We need the front and both sides of our reach truck's hydraulic tank; floor, top and back are separate steel parts.

Datum is the middle of the tank, at the underside of the floor; the front faces -y. The floor is 3 mm thick and 270 mm wide, with its front edge at y = -70. The top plate's underside is at z = 512, and the back plate's inner face at y = 67.

A suction strainer enters through the front at x = -15, z = 50. Its neck is 54 mm, its flange 76 mm square, with four M6 screws on a 56 mm square. They go into a threaded pad behind the front. A baffle, 190 mm high, meets the front's inside at x = 29 to 32. Oil stands up to 435 mm deep. No leaks are allowed, whatever the truck shakes. 200 a year.

Every seam on an oil tank is a possible leak, so I want few of them. One sheet bent into a U gives front and both sides with two bends, and saves two upright corner welds.

The oil presses with only 3.7 kPa at the bottom. On a front 264 mm wide between its sides, 3 mm sheet sees about 14 MPa. The thickness is there for sound welding of S235, not for strength.

The inside bend radius equals the sheet, 3 mm, so the outside corners are 6 mm, and floor and top are cut to match. The sheet is 509 mm high and stands between those two plates.

The strainer gets a 56 mm hole, 1 mm clear of its neck all round, and four 6.6 mm holes. The flange seals on the flat front, so I keep bends and other openings away from it.

The model, in build123d:

```python
"""Oil tank."""

import math
from functools import cache
from build123d import *

T3 = 3.04
T8 = 7.94
CLEAR = {3: 3.4, 4: 4.5, 5: 5.5, 6: 6.6, 8: 9, 10: 11, 12: 13.5, 16: 17.5}  # clearance holes
PUMP_AT = (425, 0)
TANK_SIZE = (270, 140, 520)
TANK_X = 440
SUCTION_Z = 50
STRAINER_D = 54
SUCTION_HOLES = 56
SUCTION_X = PUMP_AT[0] - TANK_X
CUT = Mode.SUBTRACT
PLANES = {"x": Plane.YZ, "y": Plane.XZ, "z": Plane.XY}
WAYS = {"x": Vector(1, 0, 0), "y": Vector(0, 1, 0), "z": Vector(0, 0, 1)}


def moved(points, by):
    return [(p[0] + by[0], p[1] + by[1], *p[2:]) for p in points]


def square_of(w, h, about=(0, 0)):
    return moved([(su * w / 2, sv * h / 2) for su in (-1, 1) for sv in (-1, 1)], about)


def outline(points):
    """A closed sketch through (u, v) or (u, v, corner radius)."""
    at, runs = [Vector(p[0], p[1]) for p in points], []
    for k, p in enumerate(points):
        if len(p) < 3 or not p[2]:
            runs.append([at[k]])
            continue
        back, on = (at[k - 1] - at[k]).normalized(), (at[(k + 1) % len(at)] - at[k]).normalized()
        half = math.acos(back.dot(on)) / 2
        runs.append([at[k] + back * (p[2] / math.tan(half)), at[k] + (back + on).normalized() * (p[2] / math.sin(half) - p[2]), at[k] + on * (p[2] / math.tan(half))])
    edges = []
    for run, following in zip(runs, runs[1:] + runs[:1]):
        if len(run) == 3:
            edges.append(Edge.make_three_point_arc(*run))
        if (following[0] - run[-1]).length > 1e-6:
            edges.append(Edge.make_line(run[-1], following[0]))
    return Face(Wire(edges))


def station(axis, level):
    """The sketch plane across an axis: (y, z) for x, (x, z) for y, (x, y) for z."""
    return PLANES[axis].offset(-level if axis == "y" else level)


def plate(axis, shape, start, end, mode=Mode.ADD, frame=Location()):
    """Extrudes a sketch, or the outline through a list of points, along an axis."""
    face = outline(shape) if isinstance(shape, list) else shape
    way = (Location((0, 0, 0), frame.orientation) * Pos(WAYS[axis])).position
    extrude(frame * (station(axis, start) * face), end - start, dir=way, mode=mode)


def rounds(axis, d, centres, start, end, mode=Mode.ADD, frame=Location()):
    with Locations(*[frame * Location(station(axis, (start + end) / 2)) * Pos(u, v) for u, v in centres]):
        Cylinder(d / 2, abs(end - start), mode=mode)


def holes(axis, d, centres, start, end, frame=Location()):
    rounds(axis, d, centres, start, end, CUT, frame)


def folded(path, t, r):
    """The section of a strip that is bent along a path and lies to its left, with inside radius r."""
    at = [Vector(*p) for p in path]
    ways = [(b - a).normalized() for a, b in zip(at, at[1:])]
    lefts = [Vector(-w.Y, w.X) for w in ways]
    near, far = [], []
    for k, p in enumerate(at):
        a, b = max(k - 1, 0), min(k, len(ways) - 1)
        q, turn = p + (lefts[a] + lefts[b]) * (t / (1 + lefts[a].dot(lefts[b]))), ways[a].cross(ways[b]).Z
        near.append((p.X, p.Y, 0 if a == b else r + t if turn > 0 else r))
        far.append((q.X, q.Y, 0 if a == b else r if turn > 0 else r + t))
    return near + far[::-1]


TANK_HALF, TANK_FRONT, TANK_BACK, TANK_ROOF = TANK_SIZE[0] / 2, -TANK_SIZE[1] / 2, TANK_SIZE[1] / 2 - T3, TANK_SIZE[2] - T8
TANK_PLAN = [(-TANK_HALF, TANK_BACK), (-TANK_HALF, TANK_FRONT, 2 * T3), (TANK_HALF, TANK_FRONT, 2 * T3), (TANK_HALF, TANK_BACK)]
SUCTION_AT = (SUCTION_X, SUCTION_Z)
SUCTION_SCREWS = square_of(SUCTION_HOLES, SUCTION_HOLES, SUCTION_AT)


@cache
def make_oil_tank():  # front and sides; all the tank's seams are welded oil-tight
    with BuildPart() as tank:
        plate("z", folded([p[:2] for p in TANK_PLAN], T3, T3), T3, TANK_ROOF)
        holes("y", STRAINER_D + 2, [SUCTION_AT], TANK_FRONT, TANK_FRONT + T3)
        holes("y", CLEAR[6], SUCTION_SCREWS, TANK_FRONT, TANK_FRONT + T3)
    return tank.part


result = make_oil_tank()
```
